The deck of our belt conveyor comes in two sheet panels, 3 mm thick, which meet across the lane with a 1 mm gap. Something must carry both edges there and keep them level, since the belt slides over the joint with timber on it.

The conveyor's folded sides have level top flanges, 6 mm thick, whose inner edges are 604 mm apart. The panels rest on these flanges, so the new part's top must be flush with them. Each panel has three countersunk holes for M4, 10 mm from the joint's middle line, at the lane's middle and 200 mm to each side. The returning belt passes about 80 mm below.

The next supports are some 405 mm away in both directions. A pack weighs 2158 N over 2.7 m, so this part carries 2158 × 405 / 2700 = 324 N. We build 40 conveyors a year, with one joint each.

A stock angle does both jobs: its level leg is the seat for the panels, and its upright leg makes it stiff. I saw 604 mm of 40 x 40 x 4 mm S235 angle and weld its ends between the flanges, flush with their tops.

The level leg gives each panel 19.5 mm to rest on. It has six M4 threads, in pairs 10 mm to each side of the joint, so both edges are drawn down to the same face and the belt meets no step.

With 324 N spread over its length, the angle sags by 5 × 324 × 604³ / (384 × 210,000 × 46,000) = 0.1 mm. A flat bar of 40 x 4 mm has only 213 mm⁴ in place of 46,000, and would sag by about 20 mm on its own. The upright leg points down and stays about 40 mm clear of the returning belt.

The model, in build123d:

```python
"""Joint bar, drawn upside down: the face under the panels lies on z = 0. x runs across the lane from its middle, and the joint's middle line is at y = 20."""

from build123d import *

PZ = (0, 0, 1)
UP = (Align.CENTER, Align.CENTER, Align.MIN)
SIDES = (-1, 1)  # of the joint, one for each panel
BED_W = 700
BED_FLANGE = 48
JOINT_BAR, JOINT_BAR_T, JOINT_HOLE_X, JOINT_HOLE_YS = 40, 4, 10, (-200, 0, 200)  # both panels are screwed to this angle


def aim(point, way=PZ, x=None):
    """A place with its z axis along way."""
    return Location(Plane(origin=point, x_dir=x, z_dir=way))


def drill(d, depth, way, points):
    with Locations(*[aim(p, way) for p in points]):
        Cylinder(d / 2, depth, align=UP, mode=Mode.SUBTRACT)


with BuildPart() as angle:
    with BuildSketch(Plane.YZ):
        Rectangle(JOINT_BAR, JOINT_BAR_T, align=Align.MIN)
        Rectangle(JOINT_BAR_T, JOINT_BAR, align=Align.MIN)
    extrude(amount=BED_W / 2 - BED_FLANGE, both=True)
    drill(4, JOINT_BAR_T, PZ, [(y, JOINT_BAR / 2 + s * JOINT_HOLE_X) for y in JOINT_HOLE_YS for s in SIDES])

result = angle.part
```
